We need the clockwise propeller, seen from above, for an indoor quadcopter that will often hit things. It is a 2 inch size and hangs below its motor, blowing downward.

Take the motor's end face as datum. The face is 8.2 mm across. A 1.5 mm shaft stands 3.4 mm out of it and should centre the propeller. Two M2 threads, 5 mm apart and 2 mm deep, hold it. The duct round it has a bore of 52.7 mm at the blade tips, and its lower rim is 10.2 mm below the datum.

The motor gives 12 mN m at 50,000 rpm, and at that speed we want about 1.8 N. Users change propellers themselves with a hex key. Two go on each craft, so 8,000 a year.

Polycarbonate takes knocks without shattering, and moulding gives the twisted blades in one shot.

The diameter is 50.8 mm, which leaves 0.95 mm to the duct. Three cambered blades are set at 25 degrees near the hub and 17 at the tip. At 18 mm radius the angle is 22 degrees, a pitch of 2π × 18 × tan 22° = 46 mm. I estimate 11.8 mN m and 1.8 N at full speed, just inside the motor's torque; both need a test.

The blades are 2 mm deep at 5 mm radius and 1.25 mm outboard, with a 0.5 mm fillet at the hub. Root stress at 50,000 rpm is an estimated 24 MPa, also to be tested.

The hub is 9 mm across and 5 mm high. Its blind bore, 1.49 mm wide and 3.6 mm deep with a lead-in, pushes onto the shaft and centres the propeller. Two 2.2 mm holes pass the screws. The gate sits on the axis, in a dimple of the lower face.

The part in build123d (millimetres):

```python
"""Propeller CW. z points up from the hub's lower face; the datum, the motor's end face, lies at z = 5."""

from build123d import *

M2_CLEAR = 2.2
LEAD_IN = 0.3
SHAFT_D = 1.5
PROP_HUB_D, PROP_HUB_H, PROP_HUB_CROWN, PROP_BORE, PROP_FLOOR, PROP_SCREWS, BLADES = 9.0, 5.0, 0.1, SHAFT_D - 0.01, 1.4, 5.0, 3
GATE_DIMPLE, HUB_MARK, HUB_MARK_X = (1.6, 0.3), (1.3, 0.1), 2.7  # diameter and depth of the hollows in the hub's lower face
BLADE_ROWS = [(2.0, 3.2, 3.8, -2.9, 1.1, 2.6, 1.2), (5.0, 4.0, 4.2, -3.7, 0.8, 2.0, 1.15), (8.0, 4.5, 4.4, -4.2, 0.3, 1.6, 1.1), (13.0, 4.6, 4.3, -4.3, 0.2, 1.35, 0.9),
              (18.0, 3.9, 3.6, -4.5, 0.2, 1.25, 0.45), (22.0, 2.7, 2.7, -5.2, 0.0, 1.25, 0.35), (23.8, 0.7, 1.9, -5.7, -0.2, 1.25, 0.35), (24.8, -1.8, 1.0, -6.0, -0.3, 1.25, 0.5)]
AEROFOIL = [(0, 0), (0.03, 0.75), (0.1, 0.97), (0.3, 1), (0.5, 1), (0.75, 0.97), (0.88, 0.65), (1, 0)]
PROP_D, BLADE_NOSE, BLADE_CAMBER, BLADE_ROOT_R = 50.8, 0.5, 0.05, 0.5
BOTTOM = (Align.CENTER, Align.CENTER, Align.MIN)
PROP_HOLES = [(0, -PROP_SCREWS / 2), (0, PROP_SCREWS / 2)]


def turned(profile):
    """A solid of revolution about z from its (radius, z) corners."""
    with BuildPart() as part:
        with BuildSketch(Plane.XZ):
            Polygon(*profile, align=None)
        revolve(axis=Axis.Z)
    return part.part


def blade_point(row, hand, along, side=0):
    """A point of a section, at a share of its chord: on the back (side 1), the camber line (0) or the face (-1)."""
    radius, lead_y, lead_z, trail_y, trail_z, thick, tail = row
    camber = 4 * BLADE_CAMBER * (lead_y - trail_y) * along * (1 - along)
    edge = BLADE_NOSE + along * (tail - BLADE_NOSE)
    depth = edge + (thick - edge) * dict(AEROFOIL).get(along, 0)
    return radius, hand * (lead_y + along * (trail_y - lead_y)), lead_z + along * (trail_z - lead_z) + camber + side * depth / 2


def blade_curve(row, hand, side=0):
    return Edge.make_spline([Vector(blade_point(row, hand, along, side)) for along, _ in AEROFOIL], parameters=[along ** 0.5 for along, _ in AEROFOIL])


def blade(hand):
    """One twisted aerofoil along x; hand 1 turns anticlockwise, seen from above."""
    with BuildPart() as part:
        sections = []
        for row in BLADE_ROWS:
            with BuildLine() as section:
                back, face = blade_curve(row, hand, 1), blade_curve(row, hand, -1)
                add([back, face])
                Line(back @ 0, face @ 0)
                Line(back @ 1, face @ 1)
            sections.append(Face(section.wire()))
        loft(sections)
        Cylinder(PROP_D / 2, 3 * PROP_HUB_H, mode=Mode.INTERSECT)
    return part.part


hand = -1

one, bore = blade(hand), PROP_BORE / 2
with BuildPart() as part:
    with BuildSketch(Plane.XZ.rotated((0, 0, 180 / BLADES))):  # the hub is crowned, to draw both ways
        with BuildLine():
            end = PROP_HUB_D / 2 - PROP_HUB_CROWN
            Polyline((end, 0), (0, 0), (0, PROP_HUB_H), (end, PROP_HUB_H))
            ThreePointArc((end, PROP_HUB_H), (PROP_HUB_D / 2, PROP_HUB_H / 2), (end, 0))
        make_face()
    revolve(axis=Axis.Z)
    with PolarLocations(0, BLADES):
        add(one)
    fillet([e for e in part.edges(Select.NEW) if e.length > PROP_HUB_H], BLADE_ROOT_R)
    add(turned([(0, PROP_FLOOR), (bore, PROP_FLOOR), (bore, PROP_HUB_H - LEAD_IN), (bore + LEAD_IN / 2, PROP_HUB_H), (0, PROP_HUB_H)]), mode=Mode.SUBTRACT)
    with Locations(*PROP_HOLES):
        Hole(M2_CLEAR / 2)
    for x, (d, depth) in ((0, GATE_DIMPLE), (-HUB_MARK_X, HUB_MARK), (HUB_MARK_X, HUB_MARK)):
        with Locations((x, 0)):
            Cone(d / 2, d / 2 - depth / 2, depth, align=BOTTOM, mode=Mode.SUBTRACT)

result = part.part
```
